A hollow drive shaft, 65 mm across and over 2 m long, turns at 1,650 rpm inside a robot's forearm and would whirl on its end bearings alone. This part holds a ball bearing (65 x 100 x 18) round its middle, where the forearm's two halves are bolted together. The rear half has a recess there, 250 mm across and 10.1 deep, and the front half's spigot fills the outer 4 mm of it. Forward of the joint the forearm is hollow, 236 mm across. A flat ring, 133 mm outside and 93 inside, with four M6 screws on a 117 mm circle, is to keep the bearing in from the front. The shaft and what runs in it load the bearing with about 250 N. Sixty a year; it rides on the moving arm.

The joint itself can hold the plate. Its rim is 249.8 mm across and 6 mm thick, and lies in the 6.1 mm that the spigot leaves free. It is centred by the recess and trapped by the spigot, so it needs no screws of its own.

An 18 mm bearing does not fit in a 6 mm rim, so a boss 137 mm across stands forward into the hollow arm, 21 mm thick in all. The bearing slides into a 100.06 mm seat and stops against a 3 mm lip with a 93 mm bore. Its open side faces the retaining ring, whose four M6 threads are 14 mm deep.

With only 250 N to carry, aluminium 6061-T6 is strong enough and saves weight on the arm. Every working face is round about one axis, so it is turned, and the bearing's seat runs true to the rim.

The part in CadQuery (millimetres):

```python
"""Middle plate."""

import math
import cadquery as cq

LEAD_IN = 1
PLAY = 0.06
MILLED_PLAY = 0.2  # on the diameter: the rim is turned so much smaller than its recess
PITCH = 1
TAP_DRILL = 5
JOINT_PILOT = 250
B6013_D, B6013_WIDTH = 100, 18
RETAINER_BORE, RETAINER_D = 93, 133
RETAINER_PCD, MID_RIM_T = 117, 6

MID_T = B6013_WIDTH + 3
TAP_D, TAP_DEPTH = 6, 14

lead = LEAD_IN / 2
rim_r = (JOINT_PILOT - MILLED_PLAY) / 2
boss_r = (RETAINER_D + 4) / 2
bore_r = RETAINER_BORE / 2
seat_r = (B6013_D + PLAY) / 2
seat_z = MID_T - B6013_WIDTH

plate = (
    cq.Workplane("XZ")
    .polyline([
        (rim_r - lead, 0),
        (rim_r, lead),
        (rim_r, MID_RIM_T - lead),
        (rim_r - lead, MID_RIM_T),
        (boss_r, MID_RIM_T),
        (boss_r, MID_T - lead),
        (boss_r - lead, MID_T),
        (seat_r + lead, MID_T),
        (seat_r, MID_T - lead),
        (seat_r, seat_z),
        (bore_r + lead, seat_z),
        (bore_r, seat_z - lead),
        (bore_r, lead),
        (bore_r + lead, 0),
    ])
    .close()
    .revolve(360, (0, 0, 0), (0, 1, 0))
)

drill_depth = TAP_DEPTH + 2 * PITCH
tap = (
    cq.Workplane("XZ")
    .polyline([
        (0, 0),
        (TAP_D / 2, 0),
        (TAP_D / 2, -TAP_DEPTH),
        (TAP_DRILL / 2, -TAP_DEPTH),
        (TAP_DRILL / 2, -drill_depth),
        (0, -drill_depth - 0.3 * TAP_DRILL),
    ])
    .close()
    .revolve(360, (0, 0, 0), (0, 1, 0))
)

for angle in (45, 135, 225, 315):
    x = RETAINER_PCD / 2 * math.cos(math.radians(angle))
    y = RETAINER_PCD / 2 * math.sin(math.radians(angle))
    plate = plate.cut(tap.translate((x, y, MID_T)))

result = plate
```
